We need the container that holds the customer's bag in a small delivery robot. It hangs by its rim in an opening in a flat metal ledge, and the crew lifts it straight up by hand to reach the battery below.

Datum: the middle of the opening, on the ledge's top.
- Opening: 269 x 349 mm, corner radius 52 mm.
- Above the ledge, a clear shaft of 290 x 366 mm, centred. The closed lid is 97 mm up.
- Below it, cables run 236 mm down.
- Contents: 5 kg, in a carrier bag with a flat base of 260 x 180 mm, 280 mm tall.

Nobody can get fingers round the outside of the rim, so it needs its own grip. Food spills, and it gets washed. 40 a year.

A deep, smooth, washable box at 40 a year suits vacuum forming in ABS: one simple form, and no joints to trap food. The walls lean by 3 degrees so that the tub leaves the form. The room is 336 x 256 mm at the top and 226 mm deep, which keeps the underside 10 mm above the cables. A 24 mm radius round the floor still leaves it flat over 267 x 187 mm.

Forming stretches the sheet to roughly three times its area, so 6 mm sheet ends at about 2 mm. The corners are generous, 45 mm at the top, because sheet thins most in tight ones.

The rim is 364 x 284 mm. It rests on about 7 mm of ledge all round and passes the shaft with 3 mm at each side and 1 mm at each end. Two 22 mm holes in each end wall, 24 mm under the rim, carry the grip. They sit high, so that a spill stays in. Bare holes would be no grip: the wall stands only 5 to 6 mm inside the opening's edge, so fingers hooked through them would be caught under the ledge as the tub rises. So each pair of holes has a loop of polypropylene webbing, 20 mm wide, at most 2 mm thick and 300 mm round, which goes out through one hole and back through the other, and is then sewn shut. Outside the wall, the webbing passes the opening's edge with 3 mm to spare. The crew lifts by the loops, with their fingers inside the tub. The weave holds food longer than the smooth walls do, so the loops are scrubbed at each wash, and replaced when they stay dirty. The model below is the formed tub with its holes; the loops are soft, and are fitted afterwards.

The part in CadQuery (millimetres):

```python
"""Cargo tub."""

import math
import cadquery as cq

cos = lambda degrees: math.cos(math.radians(degrees))
tan = lambda degrees: math.tan(math.radians(degrees))
SIDES = (1, -1)  # the two signs, for sides and ends alike
TUB_W, TUB_L, TUB_DEEP, TUB_CORNER, TUB_DRAFT = 256, 336, 226, 45, 3
TUB_RIM_W, TUB_RIM_L, TUB_WALL = 284, 364, 2.1  # formed from 6 mm sheet; it lifts straight out past the open lid
FINGER_HOLE, FINGER_PITCH, FINGER_DROP = 22, 32, 24  # each end's pair takes a loop of 20 mm webbing, by which the tub is lifted


def outline(grow):
    """The tub's rounded outline, grown all round."""
    return cq.Sketch().rect(TUB_W + 2 * grow, TUB_L + 2 * grow).vertices().fillet(TUB_CORNER + grow)


def tub_form(wall):
    """The tub's room and the air over its rim, grown by wall; the rim's underside lies on z = 0."""
    top = TUB_WALL - wall
    grow = wall / cos(TUB_DRAFT) - wall * tan(TUB_DRAFT)
    air = cq.Workplane("XY", origin=(0, 0, top)).box(TUB_RIM_W + 20, TUB_RIM_L + 20, 20, centered=(True, True, False))
    mouth = cq.selectors.BoxSelector(
        (-TUB_RIM_W / 2, -TUB_RIM_L / 2, top - 0.01), (TUB_RIM_W / 2, TUB_RIM_L / 2, top + 0.01)
    )
    return (
        cq.Workplane("XY", origin=(0, 0, top))
        .placeSketch(
            outline(grow),
            outline(grow - TUB_DEEP * tan(TUB_DRAFT)).moved(cq.Location(cq.Vector(0, 0, -TUB_DEEP))),
        )
        .loft()
        .faces("<Z")
        .edges()
        .fillet(24 + wall)
        .union(air)
        .edges(mouth)
        .fillet(6 - wall)
    )


finger_holes = (
    cq.Workplane("XZ")
    .pushPoints([(x * FINGER_PITCH / 2, -FINGER_DROP) for x in SIDES])
    .circle(FINGER_HOLE / 2)
    .extrude(TUB_L / 2 + TUB_WALL, both=True)
)

tub = (
    cq.Workplane("XY", origin=(0, 0, TUB_WALL + 1))
    .rect(TUB_RIM_W, TUB_RIM_L)
    .extrude(-TUB_DEEP - 10)
    .intersect(tub_form(TUB_WALL))
    .cut(tub_form(0))
    .cut(finger_holes)
)

result = tub
```
